The upper half of a microwave cavity rests on a ring above a base plate. Four of these parts hold the ring at its height, outside the cavity. Two more carry a sheet cover at the same height above a gas manifold.

- Distance from lower seat to upper seat: 186.
- Below: an M8 thread 15 deep, in aluminium or stainless steel.
- Above: a 10 thick ring with a countersunk M6 x 20 screw, or a 2 thick sheet with an M6 x 12.
- Load: about 110 kg on four. Assume that two carry it, so 550 N each.
- Room: a circle of 26 round the axis.
- It is fitted by hand and must come out again with a normal spanner.
- Dry air up to 100 °C. Sixty a year.

550 N is little for any bar this short, so seats and threads set the size, not strength. I take 20 round bar in 6061. The shoulder round the M8 thread then has π × (9.5² − 4²) = 233 mm², which sees 2.4 MPa.

- One end is an M8 stud 13 long, so it stops short of the bottom of the 15 deep thread. A relief behind the thread lets the shoulder seat flat, and the shoulder sets the height.
- The other end has an M6 thread 14 deep. The M6 x 20 enters it by 10 and can't bottom.
- Two flats, 17 across and 14 long, take the spanner. They start 30 above the lower seat, where a hand still has room.
- Both ends are turned in a collet, then the flats are milled.

CAD program (CadQuery, mm):

```python
"""Pillar."""

import cadquery as cq

SIDES = (-1, 1)
PITCH = {3: 0.5, 4: 0.7, 5: 0.8, 6: 1, 8: 1.25, 10: 1.5, 12: 1.75}
DECK_TOP = 1322
BASE_T = 30
BASE_TOP = DECK_TOP + BASE_T
STEP_Z = 1538
PILLAR_D = 20
PILLAR_FLATS = (17, 30, 44)  # across, from, to
STUD_L, STUD_RELIEF = 13, 2.5  # M8 end: its length, and the relief behind its thread


def tap(body, d, depth):
    """Blind threads: the core drill goes three pitches further."""
    pitch = PITCH[d]
    return body.faces(">Z").workplane(origin=(0, 0, 0)).cboreHole(d - pitch, d, depth, depth + 3 * pitch)


def stud_end():
    """(r, z) of an M8 stud with its chamfer and relief, under a shoulder on z = 0."""
    return [(0, -STUD_L), (3.1, -STUD_L), (4, 0.9 - STUD_L), (4, -STUD_RELIEF), (3.1, -STUD_RELIEF), (3.1, 0)]


def spanner_flats(across, z0, z1):
    return (
        cq.Workplane("XY", origin=(0, 0, z0))
        .pushPoints([(s * across * 0.75, 0) for s in SIDES])
        .rect(across / 2, 2 * across)
        .extrude(z1 - z0)
    )


h, r = STEP_Z - BASE_TOP, PILLAR_D / 2
pillar = (
    cq.Workplane("XZ")
    .polyline([*stud_end(), (r - 0.5, 0), (r, 0.5), (r, h - 0.5), (r - 0.5, h), (0, h)])
    .close()
    .revolve(360, (0, 0, 0), (0, 1, 0))
)
pillar = tap(pillar, 6, 14)
pillar = pillar.cut(spanner_flats(*PILLAR_FLATS))

result = pillar
```
